Design the tray that stores spliced fibre in a wall box. Up to four stack on a carrier and must come off one by one.

Datum: the tray's centre, on its underside. An 8 mm post passes at y +20 and an M5 stud at the centre. Four trays make a stack of 52 mm. The box leaves 271 mm of width, 150 above the centre and 114 below.

Each tray holds a rubber splice holder, 27 x 38.6 x 7.5 mm, stuck down at y -74, with sleeves up to 60 mm long. Fibre arrives from above on both sides in soft 3 mm tubes, up to six a side, which must be gripped. A foam pad, 26 x 14 x 10 mm, holds the bare fibres down at each entry.

Fibre must not bend below 30 mm radius or spring out. The tray also rests on an M5 peg during splicing. Dry indoor use, 4,000 a year.

Fibre springs outward, so a round rim stores it best. Mine has 98 mm inside radius, and two ears widen the tray to 225 mm for the entries.

At 4,000 a year an injection mould suits it. I choose ABS with 2 mm walls, 1° draft and a 13 mm height, four to the stack.

Three long arms, four tabs and eight hooks keep the coils in. Each has a window beneath it, so two mould halves form the overhangs without slides. The six inner hooks have their stems' outer faces at 47 mm radius, well above 30.

At each entry, seven ribs leave six grooves about 2.5 mm wide, which squeeze the 3 mm tubes. Two catches sit 1 mm lower than the pad's free top and so press it down.

The 8.3 mm post hole and 5.5 mm centre hole slide on freely. Three small pegs key each tray to the next.

The model, in CadQuery:

```python
"""Cassette."""

from math import asin, cos, radians, sin
import cadquery as cq

TRAY_H, WALL, DRAFT, SHUT_OFF = 13, 2, 1, 3
RIM_R, EAR_R, EAR_UP = 100, 112.5, 31
ENTRY_ANGLE, ENTRY_FROM, ENTRY_TO = 36, -2, 31
PAD = (26, 14, 10)
PAD_AT = (113.2, 6)
CATCH_L, CATCH_W, CATCH_GAP = 4, 4, 21  # two catches press each pad down by 1; it pulls out for another fibre
COMB_R, COMB_PITCH, COMB_RIBS, COMB_L, RIB = 113.5, 4, 7, 18, 1.5
ARM_ANGLES, ARM_TIP, TAB_W = (90, 210, 330), 50, 10
TAB_ANGLES, TAB_TIP = (51, 129, 240, 300), 88
HOOKS = [(46, a) for a in range(0, 360, 60)] + [(96, 9), (96, 171)]
HOOK_L, HOOK_W = 14, 7
BOSS_Y, BOSS_D, BOSS_HOLE, CENTRE_HOLE = 20, 12.5, 8.3, 5.5
STACK_R, STACK_D, STACK_PEG = 102.5, 8, 3.2
BEADS = (23, 35)
TRAY_HOLES, TRAY_HOLE_D = [(r, a) for r in (58, 89) for a in (30, 150)], 3.5


def radial(r, angle):
    return cq.Location((0, 0, 0), (0, 0, 1), angle) * cq.Location((r, 0, 0))


def tray_outline(inset):
    lean = asin((EAR_R - RIM_R) / EAR_UP)
    low, high = RIM_R - inset, EAR_R - inset
    low_x, low_y = low * cos(lean), -low * sin(lean)
    high_x, high_y = high * cos(lean), EAR_UP - high * sin(lean)
    return (
        cq.Workplane()
        .moveTo(-low_x, low_y)
        .threePointArc((0, -low), (low_x, low_y))
        .lineTo(high_x, high_y)
        .threePointArc((0, EAR_UP + high), (-high_x, high_y))
        .close()
        .val()
    )


def tray_mouth(offset):
    """The wedge above both entries."""
    apex = offset / cos(radians(ENTRY_ANGLE))
    x = 2 * RIM_R * cos(radians(ENTRY_ANGLE))
    y = 2 * RIM_R * sin(radians(ENTRY_ANGLE))
    return [(0, apex), (x, apex + y), (0, apex + 2 * RIM_R), (-x, apex + y), (0, apex)]


def entries(r, along):
    """A place in the right entry, and the same in the left; y points out of the cassette."""
    return [
        cq.Location((0, 0, 0), (0, 0, 1), s * ENTRY_ANGLE) * cq.Location((s * r, along, 0))
        for s in (1, -1)
    ]


def catches(spacing):
    """The places of both catches in both entries."""
    r, along = PAD_AT
    return entries(r - spacing / 2, along) + entries(r + spacing / 2, along)


stacking = [radial(STACK_R, a) for a in ARM_ANGLES]


def tray_hollows():
    """What is open from below: a window under every arm, tab, hook and catch, and the stacking sockets."""
    root = RIM_R - WALL - 0.5
    shift = (HOOK_L / 2 + WALL) / 2
    windows = (
        cq.Workplane()
        .pushPoints([radial(ARM_TIP - 1, a) for a in ARM_ANGLES])
        .rect(root - ARM_TIP + 1, TAB_W + 2, centered=(False, True))
        .pushPoints([radial(TAB_TIP - 1, a) for a in TAB_ANGLES])
        .rect(root - TAB_TIP + 1, TAB_W + 2, centered=(False, True))
        .pushPoints([radial(r + x, a) for r, a in HOOKS for x in (-shift, shift)])
        .rect(HOOK_L / 2, HOOK_W + 2)
        .pushPoints(catches(CATCH_GAP + 1))
        .rect(CATCH_L - 1, CATCH_W + 2)
        .extrude(TRAY_H - WALL, taper=SHUT_OFF)
    )
    sockets = (
        cq.Workplane()
        .pushPoints(stacking)
        .circle(STACK_PEG / 2 + 0.25)
        .extrude(TRAY_H - WALL, taper=DRAFT / 2)
    )
    return windows.union(sockets)


rise = TRAY_H - WALL
on_floor = cq.Workplane(origin=(0, 0, WALL))

# floor
opening = cq.Sketch().polygon(tray_mouth(ENTRY_TO)).circle(RIM_R, mode="s")
tray = (
    cq.Workplane()
    .placeSketch(cq.Sketch().face(tray_outline(0)))
    .extrude(WALL)
    .cut(cq.Workplane().placeSketch(opening).extrude(WALL))
    .union(cq.Workplane().pushPoints(stacking).circle(STACK_D / 2).extrude(WALL))
    .cut(
        cq.Workplane()
        .pushPoints([radial(r, a) for r, a in TRAY_HOLES])
        .circle(TRAY_HOLE_D / 2)
        .extrude(WALL)
    )
    .cut(cq.Workplane().circle(CENTRE_HOLE / 2).extrude(WALL))
)

# outer wall, which opens out to the entries
outer_wall = (
    cq.Sketch()
    .face(tray_outline(0))
    .face(tray_outline(WALL), mode="s")
    .polygon(tray_mouth(ENTRY_TO), mode="s")
)
tray = tray.union(on_floor.placeSketch(outer_wall).extrude(rise, taper=DRAFT))

# rim between the entries
rim = (
    cq.Sketch()
    .circle(RIM_R)
    .circle(RIM_R - WALL, mode="s")
    .polygon(tray_mouth(ENTRY_FROM), mode="i")
)
tray = tray.union(on_floor.placeSketch(rim).extrude(rise, taper=DRAFT))

# arms, tabs, hooks and catches
for tip, angles, corner in (ARM_TIP, ARM_ANGLES, 2), (TAB_TIP, TAB_ANGLES, 4):
    length = RIM_R - WALL / 2 - tip
    profile = (
        cq.Sketch()
        .push([(length / 2, 0)])
        .rect(length, TAB_W)
        .reset()
        .vertices("<X")
        .fillet(corner)
    )
    arm = cq.Workplane().placeSketch(profile).extrude(rise, taper=DRAFT).val()
    tray = tray.union(
        on_floor.pushPoints([radial(tip, a) for a in angles]).eachpoint(lambda loc: arm.moved(loc), True)
    )
profile = cq.Sketch().rect(HOOK_L, HOOK_W).vertices().fillet(1.5)
hook = cq.Workplane().placeSketch(profile).extrude(rise, taper=DRAFT).val()
tray = tray.union(
    on_floor.pushPoints([radial(r, a) for r, a in HOOKS]).eachpoint(lambda loc: hook.moved(loc), True)
)
tray = tray.union(
    on_floor.pushPoints(catches(CATCH_GAP + CATCH_L)).rect(CATCH_L, CATCH_W).extrude(rise, taper=DRAFT)
)

# bosses
tray = tray.union(
    on_floor.pushPoints([(0, -BOSS_Y), (0, BOSS_Y)])
    .circle(BOSS_D / 2)
    .pushPoints(stacking)
    .circle(STACK_D / 2)
    .extrude(rise, taper=DRAFT)
)

# combs for the fibre tubes
ribs = [
    place
    for i in range(COMB_RIBS)
    for place in entries(COMB_R + (i - (COMB_RIBS - 1) / 2) * COMB_PITCH, ENTRY_TO - COMB_L / 2)
]
tray = tray.union(on_floor.pushPoints(ribs).rect(RIB, COMB_L).extrude(PAD[2], taper=DRAFT))

floor = tray.faces("|Z").filter(lambda f: abs(f.Center().z - WALL) < 0.1)
standing = tray.faces().filter(lambda f: f.Center().z > WALL + 0.5).edges().vals()
tray = floor.edges().filter(lambda e: any(e.isSame(s) for s in standing)).fillet(WALL / 4)

# low guide beads
for r in BEADS:
    tray = tray.union(on_floor.circle(r + 0.5).circle(r - 0.5).extrude(0.6))

# pegs key the next cassette
tray = tray.union(
    cq.Workplane(origin=(0, 0, TRAY_H)).pushPoints(stacking).circle(STACK_PEG / 2).extrude(WALL)
)

boss_hole = cq.Solid.makeCone(BOSS_HOLE / 2, BOSS_HOLE / 2 + 0.15, TRAY_H)
for y in (-BOSS_Y, BOSS_Y):
    tray = tray.cut(cq.Workplane(obj=boss_hole.translate(cq.Vector(0, y, 0))))
tray = tray.cut(tray_hollows())

result = tray
```
